- Needed: 200,000 a year, for the junction of a 1000 V solar branch lead.
- Job: fix a welded splice and five cable ends, insulate them, and hold them central while an olefin-based elastomer body is moulded round everything.
- Datum: cable axes in z = 0, trunk at x = 0, y toward the trunk.
- Copper bar: 35 x 6 x 1 mm, y = 9.5 to 15.5, z = -1.2 to -0.2, with 2 mm holes at x = ±10.3, y = 12.5. Welded strands on it reach z = 1.2.
- Branch jackets: 5.5 mm, x = ±5.15 and ±15.45, ending at y = 8.5. Trunk jacket: 6.1 mm, ending at y = 16.5.
- The outer body's cavity has flat faces at z = ±5.7 and is 44 mm wide from y = 0 to 19.5, then 24 mm to y = 28.
- Plastic that holds live metal must be V-0. Service is at -40 to +85 °C.

The splice must not move when the outer body is injected, so a stiff layer goes on first. Flame-retardant polypropylene is insert moulded round it; the olefin-based elastomer bonds to this.

A slab 39.6 mm wide and 5.2 mm thick covers the bar, with 1.4 mm over the highest copper. Sheaths of 8.4 mm run 6 mm along each branch jacket and 9.5 mm along the trunk's, with walls of 1.45 and 1.15 mm. A 4 mm thick stem backs the trunk's sheath.

Pins in the mould pinch the bar from both sides at its holes. They leave openings 2.8 mm wide at the copper, which widen outward for release; the outer body fills them.

Six conical stand-offs, three on each side, reach z = ±5.7. They touch the second cavity's faces and centre the core. Their tips are only 1 mm across, so little of this plastic shows at the surface.

The part in build123d (millimetres):

```python
"""Inner moulding."""

from build123d import *

DRAFT = 1
BRANCH_PITCH, BRANCH_D, TRUNK_D = 10.3, 5.5, 6.1
BRANCH_X = [(k - 1.5) * BRANCH_PITCH for k in range(4)]
JUNCTION_T = 11.4
INNER_W, INNER_T, INNER_Y = 39.6, 5.2, (6.5, 17.2)
STEM_W, STEM_T, STEM_Y = 19, 4, 25  # the inner moulding round the trunk
BOSS_D, BOSS_Y = 8.4, (2.5, 26)  # it sheathes each jacket as far as this
PIP_D, PIPS = 1, [(BRANCH_X[0], 5.5), (BRANCH_X[3], 5.5), (0, 22)]  # stand-offs that centre it in the second mould
BAR_L, BAR_Y, BAR_Z = 35, (9.5, 15.5), (-1.2, -0.2)  # the splice bar
BAR_HOLE_D, BAR_HOLES = 2, [(side * BRANCH_PITCH, sum(BAR_Y) / 2) for side in (1, -1)]  # for the first mould's pins
JACKET_Y = (BAR_Y[0] - 1, BAR_Y[1] + 1)  # where the branch and trunk jackets end
WELD_H, BRANCH_WELD_W, TRUNK_WELD_W = 1.4, 2.9, 4.3  # 4 and 6 mm2 of strands, resistance-welded flat onto the bar
FROM_BASE = (Align.CENTER, Align.CENTER, Align.MIN)


def across(y):
    """The plane across the junction at y; its normal points toward the trunk."""
    return Plane((0, y, 0), x_dir=(1, 0, 0), z_dir=(0, 1, 0))


def make_bar():
    with BuildPart() as part:
        with BuildSketch(Plane.XY.offset(BAR_Z[0])):
            with Locations((0, sum(BAR_Y) / 2)):
                RectangleRounded(BAR_L, BAR_Y[1] - BAR_Y[0], 0.5)
            with Locations(BAR_HOLES):
                Circle(BAR_HOLE_D / 2, mode=Mode.SUBTRACT)
        extrude(amount=BAR_Z[1] - BAR_Z[0])
    return part.part


def splice(reach=50):
    """The bar with its five cables, which run straight out of the junction."""
    with BuildPart() as part:
        add(make_bar())
        for xs, y, out, d, wide in ((BRANCH_X, JACKET_Y[0], -1, BRANCH_D, BRANCH_WELD_W), ([0], JACKET_Y[1], 1, TRUNK_D, TRUNK_WELD_W)):
            with BuildSketch(across(y)), Locations([(x, 0) for x in xs]):
                Circle(d / 2)
            extrude(amount=out * reach)
            with BuildSketch(across(y)), Locations([(x, -BAR_Z[1] - WELD_H / 2) for x in xs]):
                Rectangle(wide, WELD_H)
            extrude(amount=-out * (BAR_Y[1] - JACKET_Y[0] - 0.5))
    return part.part


def inner_body():
    with BuildPart() as part:
        with BuildSketch(), Locations((0, sum(INNER_Y) / 2)):
            RectangleRounded(INNER_W, INNER_Y[1] - INNER_Y[0], 2.2)
        extrude(amount=INNER_T / 2, taper=DRAFT)
        fillet(part.edges().group_by(Axis.Z)[-1], 1)
        with BuildSketch(), Locations((0, (BAR_Y[0] + STEM_Y) / 2)):
            RectangleRounded(STEM_W, STEM_Y - BAR_Y[0], 2)
        extrude(amount=STEM_T / 2, taper=DRAFT)
        with Locations([(x, y, TRUNK_D / 2) for x, y in PIPS]):
            Cone(PIP_D, PIP_D / 2, (JUNCTION_T - TRUNK_D) / 2, align=FROM_BASE)
        mirror(about=Plane.XY)
        with BuildSketch(across(BOSS_Y[0])), GridLocations(BRANCH_PITCH, 0, 4, 1):
            Circle(BOSS_D / 2)
        extrude(amount=JACKET_Y[0] + 1.5 - BOSS_Y[0])
        with BuildSketch(across(BOSS_Y[1])):
            Circle(BOSS_D / 2)
        extrude(amount=JACKET_Y[1] - 1.5 - BOSS_Y[1])
        for z, way in zip(BAR_Z, (-1, 1)):  # the mould's pins pinch the bar; the outer body fills their holes
            with BuildSketch(Plane.XY.offset(z)), Locations(BAR_HOLES):
                Circle(BAR_HOLE_D / 2 + 0.4)
            extrude(amount=way * INNER_T, taper=-DRAFT, mode=Mode.SUBTRACT)
        with Locations(BAR_HOLES):
            Cylinder(BAR_HOLE_D / 2, INNER_T, mode=Mode.SUBTRACT)
    return part.part


with BuildPart() as part:
    add(inner_body())
    add(splice(), mode=Mode.SUBTRACT)

result = part.part
```
